A cart's stabiliser leg swings in the horizontal plane on an upright 20 mm shoulder screw. The leg is a square tube, 60 mm outside with 8 mm walls. This part passes through both walls and gives the screw its bearing.
- Fixed lugs lie 0.5 mm above and below the leg, so nothing may stand proud of it.
- The holes in the tube can be cut to suit.
- Worst load: a castor 620 mm from the screw pushes up with 9.6 kN when it catches a sill.
- The leg is swung by hand, a few times a day, with grease on the screw.
- Needed: 400 a year, two per cart.

The sill load bends the hinge by 9.6 kN × 0.62 m = 6 kN m. Between wall centres 52 mm apart that is a couple of about 115 kN, so the sleeve must be welded into the walls: in a plain hole it would bear at 115,000 / (35 × 8) = 410 MPa, above the yield of structural steel. A fillet weld on the outside would foul the lugs at 0.5 mm.

So each end has a bevel, 6 mm deep and 6 mm wide, which is welded full and dressed flush. The weld then has π × 35 × 6 = 660 mm² per wall, about 175 MPa on average. The outside diameter of 35 mm follows: a 20 mm bore, 1.5 mm of steel left around it at the end faces, and the bevel. The length of 60 mm matches the leg.

It is turned from S355 bar, which welds well. The bore is drilled and reamed after welding, since the heat would distort it.

CAD program (FreeCAD, mm):

```python
"""Leg sleeve."""

import FreeCAD as App
import Part
from FreeCAD import Vector

LEG_W = 60
LEG_SLEEVE_D = 35
LEG_SLEEVE_BEVEL = 6
LEG_PIN = 20


def lathe(*steps):
    """The half section of a round piece about z, from (diameter, z)."""
    points = [Vector(d / 2, 0, z) for d, z in steps]
    return Part.Face(Part.makePolygon(points + points[:1]))


land = LEG_SLEEVE_D - 2 * LEG_SLEEVE_BEVEL
section = lathe(
    (LEG_PIN, 0),
    (land, 0),
    (LEG_SLEEVE_D, LEG_SLEEVE_BEVEL),
    (LEG_SLEEVE_D, LEG_W - LEG_SLEEVE_BEVEL),
    (land, LEG_W),
    (LEG_PIN, LEG_W),
)
tube = section.revolve(Vector(0, 0, 0), Vector(0, 0, 1), 360)

result = tube
Part.show(result)
```
